Behind a robot's service hatch, an upright steel panel has an opening 72 mm wide and 68 high, with 6 mm corners. A battery plug and blade fuses at 25.6 V lie behind it. Design what closes this opening: it keeps fingers and dropped cutlery out, and a technician removes it with a key a few times a year.

From the opening's centre, the panel has M4 threads at x = ±42, on the middle height. Posts of the hatch, 9.6 mm in diameter, touch the panel at (±54, -26) and (±54, 58). Switch and socket nuts begin 44 mm above the centre, and the panel's lower bend begins 49 mm below it. There is no load but a hand's push. The place is dry and indoors. Make 1,000 a year.

A plain flat plate does this job. It measures 96 × 78 mm, so it overlaps the opening by 12 mm at each side, where the screws are, and by 5 mm above and below. Its side edges stop at x = ±48, about 1 mm short of the hatch posts; its top edge, at 39 mm, clears the nuts by 5 mm.

I cut it by laser from 2 mm aluminium 5052-H32. That is stiff enough against a hand over a 68 mm opening, weighs about 40 g and needs no paint in a dry place. Tumbling takes the burr off the edges, which matters on a piece that is handled.

Two 4.5 mm holes take the M4 screws, each 6 mm from the edge. The corners have a 6 mm radius. The plate is symmetrical, so it can't be fitted the wrong way round.

CAD program (build123d, mm):

```python
"""Fuse cover."""

from build123d import *

SIDES = (1, -1)
CLEAR = {3: 3.4, 3.5: 4, 4: 4.5, 5: 5.5, 6: 6.6, 8: 9}  # clearance holes, by screw
FUSE_COVER = (96, 78)
FUSE_COVER_T = 2
FUSE_SCREW_X = 42


def pair(x, y):
    return [(side * x, y) for side in SIDES]


def holes(points, d):
    """Cuts round holes into the sketch at hand."""
    with Locations(*points):
        Circle(d / 2, mode=Mode.SUBTRACT)


with BuildPart() as cover:
    with BuildSketch():
        RectangleRounded(*FUSE_COVER, 6)
        holes(pair(FUSE_SCREW_X, 0), CLEAR[4])
    extrude(amount=FUSE_COVER_T)

result = cover.part
```
